A breaker's handle works its switching springs through this lever, which straddles two frames with outer faces 59 mm either side of the mid-plane. It rocks through 33° on a 10 mm stud on each frame, with 5.6 mm between frame and stud head. Four springs with 3.5 mm wire hook on 64 mm from the pivot axis, 19.5 and 42.8 mm either side of the middle, and always pull toward the axis side, with 2,380 N together at most. An 11.94 mm cross pin sits 55 mm from the axis, 53° above the handle's line. The plastic handle has a socket 51.9 × 3.9 mm at 94 mm from the axis, opening by 0.6° a side toward its mouth at 68.5 mm; the hand may push with 450 N at 105 mm. Production is 2,000 a year.

The springs and the hand together set the strength. Each stud takes half of 2,380 N, 19 mm outside the outer spring. There the web is only 9.5 mm high behind the hook, so it sees 1,190 × 19/(4 × 9.5²/6) = 376 MPa. The hand pushes 45.75 mm in front of the middle of this section and twists each side of the web with 450 × 45.75/2 = 10,300 N·mm, which adds 10,300/(0.255 × 9.5 × 4²) = 266 MPa of shear. With both peaks taken at one point, that makes √(376² + 3 × 266²) = 595 MPa. S355 would yield, hence 4 mm 42CrMo4, laser-cut, bent to a U and then hardened and tempered to a yield point of at least 900 MPa.

- **Bends:** 8 mm inside radius, twice the thickness. The legs then run 0.8 mm outside the frames.
- **Pivots:** notches 10.2 mm wide, open to the rear. The lever drops over the studs from the front, and the springs keep it seated, so no through-shaft crosses the mechanism.
- **Spring eyes:** 4.5 mm for the 3.5 mm wire. The two outer eyes are open at the front edge.
- **Cross-pin bores:** 12 mm, ground in line after hardening so that the pin enters both legs.
- **Tang:** 52 mm wide at its end and tapered 0.6° a side, so the handle's socket tightens as it is pushed on.

The model, in CadQuery:

```python
"""Lever."""

import math

import cadquery as cq

DRAFT = 0.6
HANDS = (-1, 1)


def turned(point, angle):
    (x, y), a = point, math.radians(angle)
    return x * math.cos(a) - y * math.sin(a), x * math.sin(a) + y * math.cos(a)


SHROUD_R = 72
SHROUD_T = 3.5
THIN = 4
PLAY = 0.2
PIN = 10
SHAFT = 12
FRAME_X = 56
FRAME_T = 3
LEVER_PLAY = 0.8
LEVER_X, LEVER_R, LEVER_BEND = FRAME_X + FRAME_T + LEVER_PLAY, 2 * THIN, (54.5, 66)
HOOK_R = 64
HOOK_HOLE = 4.5
SPRING_X, TANG_W, TANG_R = (19.5, 42.8), 52, 94
SPRINGS = [s * x for s in HANDS for x in SPRING_X]
RESET_PIN = turned((55, 0), 37)


def outline(corners):
    """A face through corners (x, y) or (x, y, radius)."""
    sketch = cq.Sketch().face(cq.Wire.makePolygon([cq.Vector(*c[:2]) for c in corners], close=True))
    for x, y, r in (c for c in corners if len(c) == 3):
        sketch = sketch.vertices(cq.selectors.NearestToPointSelector((x, y, 0))).fillet(r).reset()
    return sketch


def lever_web():
    """The bridge of the lever, with the handle's tang and the eyes for the springs."""
    x, (low, high), top = LEVER_X - LEVER_R, LEVER_BEND, SHROUD_R - SHROUD_T - 0.2
    half = [
        (5, 65, 3),
        (11, low, 2),
        (x, low),
        (x, high),
        (x - 1.5, high, 1),
        (x - 3.5, top, 1.5),
        (TANG_W / 2 + (TANG_R - top) * math.tan(math.radians(DRAFT)), top),
        (TANG_W / 2, TANG_R, 3),
    ]
    return (
        outline(half + [(-c[0], *c[1:]) for c in half[::-1]])
        .push([(x, HOOK_R + HOOK_HOLE / 2) for x in SPRINGS])
        .circle(HOOK_HOLE / 2, mode="s")
        .reset()
        .push([(s * SPRING_X[1], HOOK_R + HOOK_HOLE) for s in HANDS])
        .rect(HOOK_HOLE, HOOK_HOLE, mode="s")
        .reset()
    )


def lever_leg():
    """Its open notch rocks on a stud, where the main springs hold it."""
    root, (low, high) = THIN / 2 + LEVER_R, LEVER_BEND
    pin_x, pin_y = RESET_PIN
    return (
        outline([
            (root, high), (root, low), (root + 4, low, 3), (root + 4, 22, 6),
            (-10, 9, 7), (-10, -4.5, 2), (10, -4.5, 2),
            (pin_x + 14, pin_y - 5, 10), (pin_x + 9, pin_y + 10, 10),
            (28, 59, 10), (root + 4, high, 4),
        ])
        .push([(0, -PIN)])
        .slot(2 * PIN, PIN + PLAY, 90, mode="s")
        .reset()
    )


leg = (
    cq.Workplane("XY", origin=(0, 0, LEVER_X))
    .placeSketch(lever_leg().push([RESET_PIN]).circle(SHAFT / 2, mode="s").reset())
    .extrude(THIN)
)

outer, inner, diagonal = LEVER_R + THIN, LEVER_R, math.sqrt(0.5)
bend = (
    cq.Workplane("ZX", origin=(THIN / 2 + LEVER_R, LEVER_BEND[0], LEVER_X - LEVER_R))
    .moveTo(0, -outer)
    .threePointArc((outer * diagonal, -outer * diagonal), (outer, 0))
    .lineTo(inner, 0)
    .threePointArc((inner * diagonal, -inner * diagonal), (0, -inner))
    .close()
    .extrude(LEVER_BEND[1] - LEVER_BEND[0])
)

web = cq.Workplane("ZY").placeSketch(lever_web()).extrude(THIN / 2, both=True)

result = leg.union(bend).mirror("XY", union=True).union(web)
```
